We need a closure for the filling neck of a drone's 10 litre spray tank, 100 a year.

The neck is polyethylene, with an outside thread of 76 mm and 3 mm pitch. Its flat rim is 67 mm inside, and the rim of a filling basket lies flush within it. Measured from the underside of the neck's 4 mm flange, the thread runs from 8 mm up to the rim at 22 mm. A flat rubber gasket, 76 x 64 x 2 mm, seals on the rim and is squeezed to 1.6 mm.

The pumps draw 4.3 litres a minute, and air has to replace that without the tank sucking itself flat. No liquid may get out when the aircraft tilts, brakes or lies on its side. The user opens it with wet gloves and no tools, many times a day. It meets all common pesticides, and sun.

Acetal turns cleanly, keeps its thread and slides on polyethylene without seizing. A hundred caps a year don't pay for a threaded mould, so it is turned from bar. The bar must be a black, UV-stabilised grade, because natural acetal chalks and cracks in the sun.

The skirt is 16 mm deep with a 4 mm wall, 84 mm outside. It is smooth, so its grip in wet gloves is to be tested. With the gasket squeezed it ends 3.6 mm above the neck's flange, so the gasket always closes first. The first 5 mm inside are relieved to 76.6 mm. That gives the threading tool its run-out and the gasket its room, and leaves 11 mm of thread.

Air enters by two 2 mm holes under a rubber umbrella valve on the inside. The valve lifts inward and is pressed shut by any liquid. At 4.3 L/min the air passes the holes at about 11 m/s, which costs only some 0.2 kPa. The valve's stem snaps into a 3 mm hole in the middle of the 4 mm floor.

CAD program (FreeCAD, mm):

```python
"""Filler cap. Air comes in under an umbrella valve as the tank empties."""

from math import cos, radians, sin

import FreeCAD as App
import Part
from FreeCAD import Vector

FILLER_D = 76
CAP_WALL = 4
CAP_DEPTH = 16
Z = Vector(0, 0, 1)


def polar(r, angles):
    return [Vector(r * cos(radians(a)), r * sin(radians(a)), 0) for a in angles]


def hole(shape, points, way, d, depth):
    for p in points:
        shape = shape.cut(Part.makeCylinder(d / 2, depth, p, way))
    return shape


def cap(d, floor):
    """A screw cap with its mouth up and its floor's inside at z = 0."""
    r = d / 2 + CAP_WALL
    body = Part.makeCylinder(r, floor + CAP_DEPTH, Vector(0, 0, -floor))
    rim = [e for e in body.Edges if e.CenterOfMass.z < 0.01 - floor]
    body = body.makeChamfer(1.5, rim)
    return hole(body, [Vector(0, 0, 0)], Z, d, CAP_DEPTH)


CAP_RELIEF, VALVE_STEM, AIR_HOLE, AIR_HOLES = 5, 3, 2, polar(4, (0, 180))

part = cap(FILLER_D, CAP_WALL)
part = hole(part, [Vector(0, 0, 0)], Z, FILLER_D + 0.6, CAP_RELIEF)
part = hole(part, [Vector(0, 0, 0)], -Z, VALVE_STEM, CAP_WALL)
part = hole(part, AIR_HOLES, -Z, AIR_HOLE, CAP_WALL)

result = part.removeSplitter()
Part.show(result)
```
